Inside a four-pole induction motor, this core carries the magnetic flux between the stator and the shaft and holds the rotor's copper bars.

- Stator around it: bore 48.6 mm, 80 mm long; 0.3 mm air gap a side, 0.7 T peak in the gap.
- Shaft seat: 25.03 mm, shrink fit, 3.2 Nm to pass on.
- Bars: 18, round, 4 mm in diameter, on a 21 mm radius. They are brazed to rings at both ends.
- Speed up to 25,000 rpm, supply up to about 830 Hz.
- Little flux may leak round the bars without crossing the gap.
- Closed, dry room. 300 a year.

Flux that changes fast would heat a solid core, so I stack it from 0.2 mm sheets of electrical steel NO20. They are stamped and interlocked. The disc left over from the stator's 48.6 mm bore is just large enough, so one strip serves both cores.

The bore is 25.00 mm, 0.03 mm under the shaft's seat. The outside is 48 mm, which sets the air gap; both are ground after brazing, because the heat moves the stack.

The bar holes are 4.1 mm, for easy entry. Between them 3.2 mm of iron remains, carrying 0.7 × 8.4 / 3.2 = 1.8 T. That is high, so thicker bars would choke the flux. A slit 1.5 mm wide opens each hole to the gap and cuts the leakage path over the bar. It is far narrower than the bar, so its lips still hold the bar in, against 16 N per mm of length at top speed.

The part in FreeCAD (millimetres):

```python
"""Rotor core."""

import FreeCAD as App
import Part
from FreeCAD import Vector

CORE_L = 80
ROTOR_D = 48
ROTOR_BORE = 25
BARS, BAR_D, BAR_R, SLIT_W = 18, 4, 21, 1.5  # brazed copper cage; a slit over each bar keeps the leakage flux low
BAR_PLAY = 0.1

stock = 0

core = Part.makeCylinder(ROTOR_D / 2 + stock, CORE_L)
bore = Part.makeCylinder(ROTOR_BORE / 2 - stock, 2 * CORE_L, Vector(0, 0, -CORE_L / 2))

hole = Part.makeCylinder((BAR_D + BAR_PLAY) / 2, 2 * CORE_L, Vector(BAR_R, 0, -CORE_L / 2))
slit = Part.makeBox(BAR_D, SLIT_W, 2 * CORE_L, Vector(ROTOR_D / 2 - BAR_D / 2, -SLIT_W / 2, -CORE_L / 2))
slot = hole.fuse(slit)
slots = [slot.rotated(Vector(0, 0, 0), Vector(0, 0, 1), i * 360 / BARS) for i in range(BARS)]

core = core.cut([bore] + slots).removeSplitter()

result = core
Part.show(result)
```
